A robot vacuum touches skirting boards and chair legs all day with its hard plastic bumper. We need something on the bumper that takes those touches and spares the furniture.

- Bumper face: half a circle, radius 165.2 at 25 mm above the floor, leaning in 1° as it rises.
- Free height on that face: from 17 to 44 mm above the floor. An infrared window starts above that.
- The bumper's two ends are slanted and rounded, and they move past the fixed rear wall. Keep the last 5° at each end clear.
- It may stand out by up to 5 mm.
- Touches: 2.4 kg at 0.25 m/s, about 0.08 J, thousands of times, also along walls at a slant.
- Indoor air, floor cleaner, 5 to 40 °C.
- Yearly need: 100,000.

Thousands of scraping touches call for something soft that recovers and resists tearing, so this is a natural rubber strip. Moulded to its radius and length, it lies on the bumper without being bent and its ends need no trimming. It is glued on over its whole back.

The section is 8 mm high and stands 2.5 proud, so the rubber meets a flat wall or a leg before the plastic does. Only a leg beside the last 16 mm at each end, which are bare, still meets plastic. It sits from 25 to 33 mm above the floor, well below the window. The back follows the bumper's 1° lean, for an even glue line.

The outer corners have a 1.2 radius, and the upper and lower faces slope 0.3 inward, so a touch from above or below slides off instead of peeling the edge. A touch along a wall runs lengthwise, and an end cut square would be a 2.5 step that a leg or a wall can catch and peel when the robot turns or backs off. So each end tapers over its last 8 mm from 2.5 to about 0.5 thick; a much thinner edge would tear. The strip covers 168.6° and stops 5.7° short of each end, clear of the moving gap. Marks on pale skirting are a risk with black rubber and need a rub test.

The part in CadQuery (millimetres):

```python
"""Bumper guard. Rubber strip that spares the furniture."""

from math import cos, radians, sin, tan
import cadquery as cq

DRAFT = 1.0
PLAY = 0.3
LEDGE = 17
BUMPER_R = 165.3
GUARD_Z, GUARD_HEIGHT, GUARD_PROUD, GUARD_END = 25, 8, 2.5, 5.7
TAPER, TIP_THICK = 2.8, 0.5  # the taper in degrees, 8 mm along the bumper
BUMPER_FOOT = LEDGE - PLAY


def lean(height, draft=DRAFT):
    return height * tan(radians(draft))


def bumper_r(z):
    return BUMPER_R - lean(z - BUMPER_FOOT)


def polar(radius, angle):
    return cq.Vector(radius * cos(radians(angle)), radius * sin(radians(angle)), 0)


r, z0, z1 = bumper_r(GUARD_Z), GUARD_Z, GUARD_Z + GUARD_HEIGHT
part = (
    cq.Workplane("XZ")
    .polyline([
        (r, z0),
        (r + GUARD_PROUD, z0 + 0.3),
        (r + GUARD_PROUD - 0.1, z1 - 0.3),
        (bumper_r(z1), z1),
    ])
    .close()
    .revolve(180 - 2 * GUARD_END, (0, 0, 0), (0, 1, 0))
    .edges("%CIRCLE")
    .filter(lambda e: e.radius() > r + GUARD_PROUD / 2)
    .fillet(1.2)
    .rotate((0, 0, 0), (0, 0, 1), GUARD_END)
)

# Tapered ends, so that a touch along the strip does not catch and peel them
full = polar(r + GUARD_PROUD, GUARD_END + TAPER)
tip = polar(r + TIP_THICK, GUARD_END)
outside = polar(r + 10, GUARD_END)
for side in (1, -1):
    part = part.cut(
        cq.Workplane("XY")
        .polyline([(side * p.x, p.y) for p in (full, tip * 2 - full, outside)])
        .close()
        .extrude(z1 + 1, both=True)
    )

result = part
```
